A lever bracket is held on a 22.2 mm handlebar by this removable half of its clamp. The bracket's own seat stops 0.35 mm short of half round. Two M6 × 25 bolts with 11.5 mm flanges stand 32 mm apart, centred across the bar, and need at least 9 mm of thread in the bracket. Each is tightened to 5 N m, about 4.2 kN, and a hard pull on the lever rocks the clamp along the bar with 35 N m. There is 25 mm of bar length free. The cap lives in rain and mud, and 100,000 are needed a year.

The cap works as a strap over the bar, pulled at both ends. I die cast it in A380 aluminium, drawn along the bolts, with 2 degrees of draft and cored holes drilled clear to 6.6 mm; paint protects it.

Its seat also stops 0.35 mm short of half round, which leaves 0.7 mm between the halves on the bar. The bolt seats are 12.5 mm from the joint, so 25 − 12.5 − 0.7 = 11.8 mm of bolt is left for the thread. At 20 mm long, the clamp resists rocking with 8.3 kN × 10 mm = 83 N m.

The ring is 32 mm outside, about 5 mm thick. A 2 mm blend joins it to the flat bolt seats; a wider flange than 11.5 mm would ride up on it. That blend is the most stressed place, so the 5 N m should not be exceeded.

The part in CadQuery (millimetres):

```python
"""Clamp cap."""

import math

import cadquery as cq

DRAFT = 2  # of the cast walls
BAR_D = 22.2  # standard 7/8 in handlebar; the seats have no play, so they bear all round and the cap pulls like a strap
NIP = 0.35  # each seat is this much short of half round, so a gap stays when the bar is gripped
RING_D = 32
RING_L = 20  # at the joint
RING_EDGE = 0.8
BOLT_PITCH = 32
LUG_R = 7
CAP_H = 12.5
CAP_EDGE = 1
CAP_BLEND = 2
SEAM = 0.3  # broken edge of the joint
CLEAR_D = 6.6  # for M6


def drafted(length, width, height):
    """A bar along X, hanging from the parting plane, with draft on its long sides."""
    top = width / 2
    bottom = top - height * math.tan(math.radians(DRAFT))
    return (
        cq.Workplane("YZ")
        .polyline([(-top, 0), (-bottom, -height), (bottom, -height), (top, 0)])
        .close()
        .extrude(length / 2, both=True)
    )


def lug_bar():
    """The bar that carries both bolts, with drafted round ends."""
    bottom_r = LUG_R - CAP_H * math.tan(math.radians(DRAFT))
    end = (
        cq.Workplane("YZ", origin=(BOLT_PITCH / 2, 0, 0))
        .polyline([(0, 0), (0, -CAP_H), (bottom_r, -CAP_H), (LUG_R, 0)])
        .close()
        .revolve(180, (0, 0, 0), (0, -1, 0))
    )
    return (
        drafted(BOLT_PITCH, 2 * LUG_R, CAP_H)
        .union(end)
        .union(end.rotate((0, 0, 0), (0, 0, 1), 180))
        .faces("<Z")
        .edges()
        .fillet(CAP_EDGE)
    )


def on_ring(edge):
    """Whether an edge is where the lugs run into the round of the ring."""
    p = edge.positionAt(0.5)
    return abs(math.hypot(p.x, p.z) - RING_D / 2) < 0.01 and abs(p.y) < LUG_R and p.z < -0.1


def cap_body():
    """The cap without its bolt holes."""
    half_round = (
        cq.Workplane("XZ")
        .moveTo(-RING_D / 2, 0)
        .threePointArc((0, -RING_D / 2), (RING_D / 2, 0))
        .close()
        .extrude(RING_L, both=True)
    )
    ring = drafted(2 * RING_D, RING_L, RING_D).intersect(half_round).edges("%ELLIPSE").fillet(RING_EDGE)
    cap = ring.union(lug_bar()).edges().filter(on_ring).fillet(CAP_BLEND)
    seat = cq.Workplane("XZ", origin=(0, 0, NIP)).circle(BAR_D / 2).extrude(RING_L, both=True)
    return cap.cut(seat).faces(">Z").edges().chamfer(SEAM)


bolt_holes = cq.Workplane("XY").rarray(BOLT_PITCH, 1, 2, 1).circle(CLEAR_D / 2).extrude(-CAP_H)

result = cap_body().cut(bolt_holes)
```
